On a steam relief valve, the pressure setting has to be locked by hand, while a spanner holds the adjuster still. Taking the top of the valve's barrel as datum (22 mm outside, its bore tapped M18×1 for the adjuster to screw in), the adjuster has a 19.5 mm flange whose top is at 2 mm, an M10×1 thread from 4 to 9.5 mm, and a spanner hexagon from 12 mm up that fits inside that thread's bore; all of these can sit 1 mm lower or 2.4 mm higher, depending on the setting. The hexagon must stay free for the spanner, the lock must hold at 131 °C in escaping steam, and 1,500 are needed a year.

The lock works as a jam nut: it screws down the adjuster's M10×1 thread until it bears on the barrel, and the two threads then pull against each other. It is turned from C360 brass and nickel-plated against steam.

A 22.2 mm skirt reaches 4.5 mm down over the barrel and centres the cap. Above the bearing face a pocket 20 mm wide and 4.5 mm deep clears the flange, even at its highest place, 4.4 mm up. The thread above is 5.5 mm long and keeps over 3 mm engaged at either end of the range.

The top ends 10 mm above the barrel, so the hexagon stays clear at the lowest setting too. The grip is a 26 mm band with diamond knurling 0.25 mm deep.

CAD program (FreeCAD, mm):

```python
"""Safety cap. The adjuster's locknut: screwed down by its knurl, it bears on the barrel's top, which lies at z = 54."""

import math

import FreeCAD as App
import Part
from FreeCAD import Vector

M10F = (10, 1)
CAP_D = 26
CAP_Z = 49.5
CAP_BAND = 9.5
CAP_TOP = 64
CAP_TOP_D = 12
KNURLS, KNURL_ROWS, KNURL_PITCH, KNURL_DEPTH = 36, 7, 1.1, 0.25
BARREL_TOP = 54
CAP_BORE = 22.2
CAP_RECESS_D = 20
CAP_ROOF = 58.5

# the hollow flank between the top and the band, of radius 12
flank_top = Vector(CAP_TOP_D / 2, 0, CAP_TOP)
flank_foot = Vector(CAP_D / 2 - 1, 0, CAP_Z + CAP_BAND + 0.6)
chord = flank_foot - flank_top
sag = 12 - math.sqrt(12**2 - (chord.Length / 2) ** 2)
inward = Vector(chord.z, 0, -chord.x).normalize()
flank_mid = (flank_top + flank_foot) * 0.5 + inward * sag
flank = Part.Arc(flank_top, flank_mid, flank_foot).toShape()

outline = Part.makePolygon([
    flank_foot,
    Vector(CAP_D / 2, 0, CAP_Z + CAP_BAND - 0.4),
    Vector(CAP_D / 2, 0, CAP_Z + 0.5),
    Vector((CAP_D - 1) / 2, 0, CAP_Z),
    Vector(CAP_BORE / 2, 0, CAP_Z),
    Vector(CAP_BORE / 2, 0, BARREL_TOP),
    Vector(CAP_RECESS_D / 2, 0, BARREL_TOP),
    Vector(CAP_RECESS_D / 2, 0, CAP_ROOF),
    Vector(M10F[0] / 2, 0, CAP_ROOF),
    Vector(M10F[0] / 2, 0, CAP_TOP),
    flank_top,
])
profile = Part.Face(Part.Wire([flank] + outline.Edges))
cap = profile.revolve(Vector(0, 0, 0), Vector(0, 0, 1), 360)


def diamond_wire(r, x):
    return Part.makePolygon([
        Vector(x, r, 0),
        Vector(x, 0, r),
        Vector(x, -r, 0),
        Vector(x, 0, -r),
        Vector(x, r, 0),
    ])


# one pit of the knurl, its flanks at 60 degrees
diamond_r = KNURL_PITCH - 0.15
floor_r = diamond_r - KNURL_DEPTH * math.tan(math.radians(60)) * math.sqrt(2)
diamond = Part.makeLoft([diamond_wire(diamond_r, 0), diamond_wire(floor_r, -KNURL_DEPTH)], True)

for k in range(KNURL_ROWS):
    z = CAP_Z + CAP_BAND / 2 + (k - KNURL_ROWS // 2) * KNURL_PITCH
    row = []
    for i in range(KNURLS):
        turn = App.Rotation(Vector(0, 0, 1), 1 + k * 180 / KNURLS + i * 360 / KNURLS)
        pit = diamond.copy()
        pit.Placement = App.Placement(turn.multVec(Vector(CAP_D / 2 + 0.01, 0, z)), turn)
        row.append(pit)
    cap = cap.cut(row)

result = cap
Part.show(result)
```
